An oven with a liftable conveyor in it stands on four posts inside a sheet-metal body. This part runs under two of the posts and spares the thin floor their load.

Datum: inner face of the body's left wall, at floor level.
- A bulkhead at 602.5 mm can support it, as can a stand beam under the first 58.5 mm
- Posts, 16 mm in diameter, stand over it at 148.5 and 518.5 mm, each held by an M8 bolt from under the floor
- Two 30 mm wide cross members, 16 mm high, lie on it at 279 and 378 mm and carry a fan motor
- The oven's underside is 41.5 mm above the floor, and must stay clear of the cross members
- Worst load: 1,250 N down at the left post, when someone leans on the outfeed's far corner
- Warm, dry surroundings under the oven's insulation
- 600 a year

I saw this rib from 20 x 20 x 2 mm square tube in S235. It needs only a cut to 602.5 mm and drilling, and it welds to the floor, the left wall and the bulkhead.

The left post decides the strength. Taken as a beam from the stand's beam to the bulkhead, the rib bends with 1,250 x 90 x 454 / 544 = 94,000 N mm. The bolt hole is right there and leaves a section modulus of about 430 mm³, so the stress is about 220 MPa. S235 yields at 235 MPa, and the floor welded underneath adds to the strength.

The height is shared with the cross members: 20 + 16 = 36 mm, which leaves 5.5 mm under the oven.

The 9 mm holes go through both walls of the tube, so that an M8 bolt passes from below the floor straight into each post. The flat top gives posts and cross members a common level. The rib is powder coated with the body.

CAD program (CadQuery, mm):

```python
"""Floor rib.

x runs from the outer face of the body's left wall, 1.5 mm to the left of the brief's datum; z = 0 is the tube's mid-height, 10 mm above the floor.
"""

import cadquery as cq

CLEAR = {3: 3.4, 4: 4.5, 5: 5.5, 6: 6.6, 8: 9, 10: 11}
BODY_T = 1.5
BULKHEAD_X = 604
FLOOR_RIB = 20
FLOOR_RIB_WALL = 2
TUB_POST_X = (150, 520)


def centred(width, height, radius):
    return cq.Sketch().rect(width, height).vertices().fillet(radius)


def box_section(width, height, wall, start, end):
    plane = cq.Workplane("YZ", origin=(start, 0, 0))
    outer = plane.placeSketch(centred(width, height, wall + 1)).extrude(end - start)
    inner = plane.placeSketch(centred(width - 2 * wall, height - 2 * wall, 1)).extrude(end - start)
    return outer.cut(inner)


holes = (
    cq.Workplane("XY")
    .pushPoints([(x, 0) for x in TUB_POST_X])
    .circle(CLEAR[8] / 2)
    .extrude(FLOOR_RIB, both=True)
)

result = box_section(FLOOR_RIB, FLOOR_RIB, FLOOR_RIB_WALL, BODY_T, BULKHEAD_X).cut(holes)
```
